Design the visible top of a prosthetic wrist's lock, which keeps a sliding plate down on its base and stops the wrist at both ends of its bend. Heights count down from the wrist's axis, y. The base is a disc 42 mm across, 9 mm down, with M2.5 screw holes at 18.6 × 25.2 mm. The plate on it is 2 mm thick and 20.7 wide, runs from x = −15.3, where its corners have a 6 mm radius, out over the rim at +x, and moves 3.2 mm toward −x; it can push up with 1,600 N near x = −10.4. Two bearing lugs, 10.4 mm wide, rise through this part between y = 10.7 and 15.7 on either side; their outer corners are bevelled by 1.5 mm. The wrist's drum, 14 mm in radius and 16 wide, turns in the middle, and its feet, at y = 8 to 10.6, must land 5.1 mm down, at x = 9.6 to 12 at one end of the bend and at x = −10.4 to −8.6 at the other. Sleeves and fingers rub over it. Yearly number: 150.

The feet's landing height and the base fix the ring's height at 3.9 mm. A groove for the plate takes 2.1 mm of it, with 0.1 mm of play, and leaves a roof of 1.8 mm. That roof has to pass 1,600 N to the screws, so the ring is milled from 7075-T6 and anodised.

The groove is 20.9 mm wide and starts at x = −18.7, which is 0.2 mm beyond the plate's end when it is pushed in. It runs out through the rim on the other side.

The window is 28 × 16.8 mm. At the ring's top the drum reaches x = 13, so 1 mm stays free, while the feet still land on metal beside the window. A crossing slot of 10.8 × 31.8 mm passes the lugs with 0.2 mm all round.

The screws are countersunk, and the upper edge has a 3 mm radius so that it doesn't catch on sleeves.

The part in CadQuery (millimetres):

```python
"""Cover ring."""

import cadquery as cq

WRIST_R = 21
COVER_TOP = -5.1
COVER_EDGE = 3
BASE_TOP = -9
COVER_SCREWS = (18.6, 25.2)  # pitches
LUG_W = 10.4
LUG_OUT = 15.7
LOCK_TRAVEL = 3.2
SLIDER_T = 2
SLIDER_W = 20.7
LOCK_PLAY = 0.1
BAR_X = -15.3
COUNTERSUNK = {1.8: (3.4, 0.8), 2: (3.8, 0.9), 2.5: (5.6, 1.55), 3: (6.72, 1.86)}
CLEARANCE = {1.8: 2, 2: 2.2, 2.5: 2.7, 3: 3.2}


COVER_WINDOW = (28, 16.8)
LUG_WINDOW = (LUG_W + 0.4, 2 * LUG_OUT + 0.4)
WINDOW_R = 1.6


def cover_window():
    window = cq.Workplane("XY").rect(*COVER_WINDOW).extrude(-20).edges("|Z").fillet(WINDOW_R)
    lugs = cq.Workplane("XY").rect(*LUG_WINDOW).extrude(-20).edges("|Z").fillet(WINDOW_R)
    return window.union(lugs)


def slider_groove():
    return (
        cq.Workplane("XY", origin=(BAR_X - LOCK_TRAVEL - 0.2 + 25, 0, BASE_TOP))
        .rect(50, SLIDER_W + 2 * LOCK_PLAY)
        .extrude(SLIDER_T + LOCK_PLAY)
        .edges("|Z")
        .fillet(5.9)
    )


result = (
    cq.Workplane("XY", origin=(0, 0, BASE_TOP))
    .circle(WRIST_R)
    .extrude(COVER_TOP - BASE_TOP)
    .faces(">Z")
    .edges()
    .fillet(COVER_EDGE)
    .cut(cover_window())
    .cut(slider_groove())
    .faces(">Z")
    .workplane(origin=(0, 0, COVER_TOP))
    .rarray(*COVER_SCREWS, 2, 2)
    .cskHole(CLEARANCE[2.5], COUNTERSUNK[2.5][0], 90)
)
```
